On a seawater crawler, the outer end of each track drive shaft needs a piece that keeps the shaft's bearing and wheel from moving outward. The shaft is 20 mm across and ends flush with the outboard face of its 20 × 42 × 12 mm ceramic bearing, whose inner ring is 27 mm across. The spacer between that ring and the wheel's hub has 0.2 mm of end play.

From that face the supporting beam goes on for another 18 mm, with a 30 mm hole round the axis. An M8 × 30 screw with a 2 mm locking washer pair, 13.5 mm across, goes into a 16 mm deep thread in the shaft's end. The piece turns with the shaft, and the side force is at most 215 N. Two are needed a year.

A plain turned ring does this. It is 316, like most of the steel that lives in sea water.

The outside is 26 mm. That overlaps the 20 mm shaft enough to catch the bearing's inner ring, stays inside that ring's 27 mm so that it can't rub on the balls' cage or the outer ring, and leaves 2 mm all round in the beam's hole.

It is 18 mm long, so its outer face is level with the beam and the screw's head stands free for a key. The screw then reaches 30 − 2 − 18 = 10 mm into the shaft, 1.25 times its diameter. The 9 mm bore clears the screw and leaves a broad seat on the shaft's end, and the 0.2 mm of play lets the bearing's inner ring give way if it stands a little proud, so tightening loads steel and not the ceramic ring. Both outer edges have a 0.3 mm chamfer.

The model, in OpenSCAD:

```openscad
// End collar.

$fn = 96;

clear_8 = 9;
wheel_bearing = [20, 42, 12]; // 6004
beam_t = 30;
spacer_d = 26;
collar_l = beam_t - wheel_bearing[2];
chamfer = 0.3;

eps = 0.01;

// A turned bush about z, with both outer edges chamfered.
module bush(outer, inner, length) {
    difference() {
        union() {
            cylinder(d1 = outer - 2 * chamfer, d2 = outer, h = chamfer);
            translate([0, 0, chamfer])
                cylinder(d = outer, h = length - 2 * chamfer);
            translate([0, 0, length - chamfer])
                cylinder(d1 = outer, d2 = outer - 2 * chamfer, h = chamfer);
        }
        translate([0, 0, -eps])
            cylinder(d = inner, h = length + 2 * eps);
    }
}

bush(spacer_d, clear_8, collar_l);
```
